Design the shaft of a 3.5 kW servo motor, 3,000 a year. Stations x are in mm behind the flange face.

- Coupling: plain 35 +0.010/0, from x −79, 75 usable.
- Lip seal on 40 at −3 to 5; bearing 40 × 18 at 8 to 26, taking all thrust.
- Steel rotor core, bore 45.00, at 35 to 120, with a 3 mm ring at each end.
- Bearing 30 × 16 at 125 to 141.
- Brake hub, bore 25.00, at 166 to 184, key 8 × 7 × 16.
- Dust seal's lip on 20 at 190.5; the shaft ends at 193.
- Encoder in that end: 1:10 taper, 9.25 at the mouth and 10 long, drawn in by an M5 screw whose tip reaches x 175.

Loads: 2058 N across the shaft at x −41.5, 980 N thrust, 50.1 Nm at the coupling, 54 Nm at the brake. Speed up to 2500 rpm.

I turn the shaft from C45 bar, induction-harden its two seal tracks, and grind seats and tracks between centres. The rear centre, 8 wide like the front one, goes when I bore the taper socket last, with the shaft running on its ground bearing seats. The largest diameter is a 50 mm collar at x 26 to 32. From there the steps fall rearward, 45, 37, 30, 29, 25 and 20, so core, bearing and hub slide on from behind; the front bearing comes from the front.

Collar and steps locate the pieces, and circlips hold both bearings and the hub. In bending the front circlip groove is worst: 2058 N × 49.5 mm on a 37.5 mm root gives 20 N/mm². The brake's 54 Nm shear the hub seat's undercut with 19 N/mm².

The core seat is 45.04, a shrink fit that needs no key. The bearing seats are 0.01 over size and the hub seat 0.02. Undercuts 0.3 deep let the grinding wheel run out at the shoulders.

Soft C45 is not hard enough under the seals. At 2500 rpm the lip on the 40 runs at 5.2 m/s and needs 55 HRC, and the one on the 20 runs at 2.6 m/s and needs 45; both would wear a groove and leak. So I harden both tracks to 55 HRC, at x −3 to 3 and at x 189 to 192, with a case 1 to 2 mm deep after grinding. Both bands stay 3 mm clear of the circlip grooves, and over 3 mm of soft steel is left round the taper socket, so it can still be bored last.

The taper socket is 11 deep, so the encoder's taper seats before its end does. The M5 thread runs to 21 mm from the end, past the screw's tip.

CAD program (OpenSCAD, mm):

```openscad
// Shaft, drawn along Z: z is the station x behind the flange face, and the keyway's side, +Y, is up.

$fn = 96;

SHAFT_TIP = -79;
SHAFT_SHOULDER = -4;
FRONT_BEARING_X = 8;
STACK_X = 35;
REAR_BEARING_X = 125;
HUB_X = 166;
SHAFT_END = 193;
LEAD_IN = 0.5;
TAP_D = 5;
PITCH = 0.8;
TAP_DRILL = 4.2;
DRILL_POINT = 140;  // degrees
TAP_RUN_OUT = 3;  // pitches
SHEET_T = 0.5;
SHEETS = 170;
STACK_L = SHEETS * SHEET_T;
STACK_END = STACK_X + STACK_L;
CORE_BORE = 45;
ROTOR_FIT = 0.04;
BALANCE_T = 3;
SHAFT_D = 35;
SHAFT_CHAMFER = 1;
SHAFT_FILLET = 1;
CENTRE_D = 8;
FRONT_BEARING = [40, 80, 18];
REAR_BEARING = [30, 62, 16];
SEAT_FIT = 0.01;  // k5 seats
COLLAR_D = 50;
SHOULDER_D = 37;
NECK_D = 29;
HUB_SEAT_D = 25;
TAIL_D = 20;
TAIL_L = 6;
UNDERCUT_W = 2;
UNDERCUT_H = 0.3;
REAR_SEAT_L = 21;
TAIL_LEAD = 1.5;
CIRCLIP_40 = [37.5, 1.75];  // DIN 471 groove, thickness
CIRCLIP_30 = [28.6, 1.5];
CIRCLIP_25 = [23.9, 1.2];
CLIP_PLAY = 0.1;
KEY_W = 8;
KEY_H = 7;
KEY_L = 16;
KEY_DEPTH = 4;
TAPER_D = 9.25;
TAPER = 1 / 10;
SOCKET_L = 11;
SOCKET_THREAD = 21;
HUB_L = 18;
HUB_FIT = 0.02;

REAR_SEAT_END = REAR_BEARING_X + REAR_SEAT_L;
FRONT_SEAT_D = FRONT_BEARING[0] + SEAT_FIT;
COLLAR_FROM = FRONT_BEARING_X + FRONT_BEARING[2];
COLLAR_TO = STACK_X - BALANCE_T;
CORE_D = CORE_BORE + ROTOR_FIT;
REAR_SEAT_D = REAR_BEARING[0] + SEAT_FIT;
HUB_D = HUB_SEAT_D + HUB_FIT;

// diameter and end station of each step
SHAFT_STEPS = [
    [SHAFT_D, SHAFT_SHOULDER],
    [FRONT_SEAT_D, COLLAR_FROM],
    [COLLAR_D, COLLAR_TO],
    [CORE_D, STACK_END + BALANCE_T + LEAD_IN],
    [SHOULDER_D, REAR_BEARING_X],
    [REAR_SEAT_D, REAR_SEAT_END],
    [NECK_D, HUB_X],
    [HUB_D, SHAFT_END - TAIL_L],
    [TAIL_D, SHAFT_END]
];
// circlip, face and side
SHAFT_CLIPS = [
    [CIRCLIP_40, FRONT_BEARING_X, -1],
    [CIRCLIP_30, REAR_BEARING_X + REAR_BEARING[2], 1],
    [CIRCLIP_25, HUB_X + HUB_L, 1]
];
// seat diameter and first station
UNDERCUTS = [
    [FRONT_SEAT_D, COLLAR_FROM - UNDERCUT_W],
    [CORE_D, COLLAR_TO],
    [REAR_SEAT_D, REAR_BEARING_X],
    [HUB_D, HUB_X]
];
KEY_X = HUB_X + HUB_L / 2;

// An inner corner at (r, z) below a shoulder, filleted by f.
function inner_corner(r, z, f) =
    f > 0 ? [for (a = [180:-7.5:90]) [r + f + f * cos(a), z - f + f * sin(a)]]
          : [[r, z]];

// The outline where diameter d changes to after at station x, with its lead-in.
function step_line(d, x, after, f = 0) =
    after > d
        ? concat(inner_corner(d / 2, x, f),
                 [[after / 2 - LEAD_IN, x], [after / 2, x + LEAD_IN]])
    : d - after > 3 * LEAD_IN
        ? [[d / 2, x - LEAD_IN], [d / 2 - LEAD_IN, x], [after / 2, x]]
        : [[d / 2, x - LEAD_IN], [after / 2, x]];

// The shaft's outline from tip to tail, with a lead-in on every step.
function shaft_line(steps) = concat(
    [[steps[0][0] / 2 - SHAFT_CHAMFER, SHAFT_TIP],
     [steps[0][0] / 2, SHAFT_TIP + SHAFT_CHAMFER]],
    [for (i = [0:len(steps) - 2])
        each step_line(steps[i][0], steps[i][1], steps[i + 1][0], i == 0 ? SHAFT_FILLET : 0)],
    [[TAIL_D / 2, SHAFT_END - TAIL_LEAD],
     [TAIL_D / 2 - LEAD_IN, SHAFT_END]]
);

CENTRE = [
    [0, SHAFT_TIP + CENTRE_D / 2 / tan(30)],
    [CENTRE_D / 2, SHAFT_TIP]
];
SOCKET = [
    [TAPER_D / 2, SHAFT_END],
    [(TAPER_D - TAPER * SOCKET_L) / 2, SHAFT_END - SOCKET_L],
    [0, SHAFT_END - SOCKET_L]
];

// The half section of a groove of diameter root, open to the outside.
module groove(root, z, width) {
    translate([root / 2, z])
        square([(COLLAR_D + 1 - root) / 2, width]);
}

// Circlip grooves, and the undercuts at the ground shoulders.
module shaft_grooves() {
    for (clip = SHAFT_CLIPS) {
        width = clip[0][1] + CLIP_PLAY;
        groove(clip[0][0], clip[2] > 0 ? clip[1] : clip[1] - width, width);
    }
    for (u = UNDERCUTS)
        groove(round((u[0] - 2 * UNDERCUT_H) * 10) / 10, u[1], UNDERCUT_W);
}

// A blind tapped hole below the origin, with its run-out and drill point.
module tapped_hole(d, thread) {
    r = TAP_DRILL / 2;
    deep = thread + TAP_RUN_OUT * PITCH;
    rotate_extrude()
        polygon([
            [0, 0],
            [0, -deep - r / tan(DRILL_POINT / 2)],
            [r, -deep],
            [r, -thread],
            [d / 2, -thread],
            [d / 2, 0]
        ]);
}

module keyway() {
    translate([0, HUB_SEAT_D / 2 - KEY_DEPTH, KEY_X])
        rotate([-90, 0, 0])
            linear_extrude(height = KEY_H)
                hull()
                    for (side = [-1, 1])
                        translate([0, side * (KEY_L - KEY_W) / 2])
                            circle(d = KEY_W);
}

// seal tracks at x -3 to 3 and 189 to 192: induction-hardened to 55 HRC before grinding, case 1 to 2 mm deep when ground
difference() {
    rotate_extrude()
        difference() {
            polygon(concat(CENTRE, shaft_line(SHAFT_STEPS), SOCKET));
            shaft_grooves();
        }
    keyway();
    translate([0, 0, SHAFT_END])
        tapped_hole(TAP_D, SOCKET_THREAD);
}
```
